A pilot's video camera has to stand upright between two horizontal plates in a racing quadcopter's nose, and this piece holds it. The plates are 35 mm apart and 1.5 mm thick; both have round-ended slots, 9.4 x 1.7 mm, centred 9.7 mm either side of the midline. Posts 5 mm across stand 15.9 mm either side, with their axes 5.1 mm ahead of the slots. The camera is a 33 mm square board of 14 g, with 2.6 mm holes on a 28 mm square and a 16 mm square lens mount that faces forward through this piece. A rubber strip, 10 mm wide and 2 mm thick, is stuck under the upper plate on the midline. Rotor vibration must not make the piece rattle. The workshop has no moulds, and its cutters are carbide and run dry. Volume: 300 a year.

A flat piece with tabs needs no brackets or screws, so I rout it from 1.5 mm phenolic laminate, which cuts dry with carbide and slides into the 1.7 mm slots with 0.1 mm each side.

It is 38 mm wide and 34.8 mm high over its shoulders, 0.2 mm less than the gap, so the plates close on their posts and not on this piece. Four tabs, 8 mm wide, enter the slots. The play would rattle, so a seat 1.4 mm deep between the upper tabs meets the rubber strip. That leaves 1.6 mm for 2 mm of rubber, a squeeze of 20 percent, which presses the lower shoulders down.

A cutter leaves round inner corners, so 0.8 mm radius reliefs at the tabs' roots let the shoulders seat. The window, about 29 x 26 mm, clears the lens mount. Four diagonal slots, 4.4 x 2.6 mm, line up with the camera's holes for thin cable ties.

CAD program (build123d, mm):

```python
"""Camera plate. Lies flat: X across the craft, Y upright."""

import math
from build123d import *

PLATE_T = 1.5
STANDOFF_L = 35
TAB_Y = 9.7
TAB_W = 8
TAB_PLAY = 0.2
RELIEF_R = 0.8
CAM_PLATE_H = STANDOFF_L - TAB_PLAY  # over its shoulders
WINDOW_R = 1.5
CAM_PLATE_W, CAM_WINDOW = 38, [(0, 13, 3), (14.5, 9, 2)]
CAM_SLOT_R = 19.3
CAM_SLOT_L = 4.4
CAM_SLOT_W = 2.6
CAM_PAD, CAM_PAD_SQUEEZE = (4, 10, 2), 0.4  # rubber that presses the camera plate down on its shoulders


def polar(r, degrees):
    return r * math.cos(math.radians(degrees)), r * math.sin(math.radians(degrees))


def four(x, y):
    """A place and its mirror images."""
    return sorted({(sx * x, sy * y) for sx in (1, -1) for sy in (1, -1)}, reverse=True)


def both_sides(half):
    """Corners of an outline that is symmetric about X."""
    return half + [(x, -y, r) for x, y, r in reversed(half) if y]


def both_ends(quarter):
    """Corners of an outline that is symmetric about X and Y."""
    return both_sides(quarter + [(-x, y, r) for x, y, r in reversed(quarter) if x])


def outline(corners):
    """A polygon with a radius at each corner."""
    with BuildSketch() as sketch:
        Polygon(*[c[:2] for c in corners], align=None)
        for x, y, r in corners:
            if r:
                fillet(sketch.vertices().sort_by_distance((x, y, 0))[0], r)
    return sketch.sketch


shoulder, notch = CAM_PLATE_H / 2, CAM_PAD[2] - CAM_PAD_SQUEEZE - TAB_PLAY
aside = polar(RELIEF_R, 45)[0]
reach = TAB_W / 2 + aside
with BuildPart() as plate:
    with BuildSketch():
        RectangleRounded(CAM_PLATE_W, CAM_PLATE_H, WINDOW_R)
        with Locations(*four(TAB_Y, shoulder + PLATE_T / 2)):
            Rectangle(TAB_W, PLATE_T)
        with Locations((0, shoulder)):
            RectangleRounded(2 * TAB_Y - TAB_W, 2 * notch, RELIEF_R, mode=Mode.SUBTRACT)  # seat of the rubber pad
        with Locations(*four(TAB_Y + reach, shoulder + aside), *[(s * (TAB_Y - reach), -shoulder - aside) for s in (1, -1)]):
            Circle(RELIEF_R, mode=Mode.SUBTRACT)
        add(outline([(y, x, r) for x, y, r in both_ends([(y, x, r) for x, y, r in CAM_WINDOW])]), mode=Mode.SUBTRACT)
        with PolarLocations(CAM_SLOT_R, 4, 45):
            SlotOverall(CAM_SLOT_L, CAM_SLOT_W, mode=Mode.SUBTRACT)
    extrude(amount=PLATE_T, dir=(0, 0, 1))

result = plate.part
```
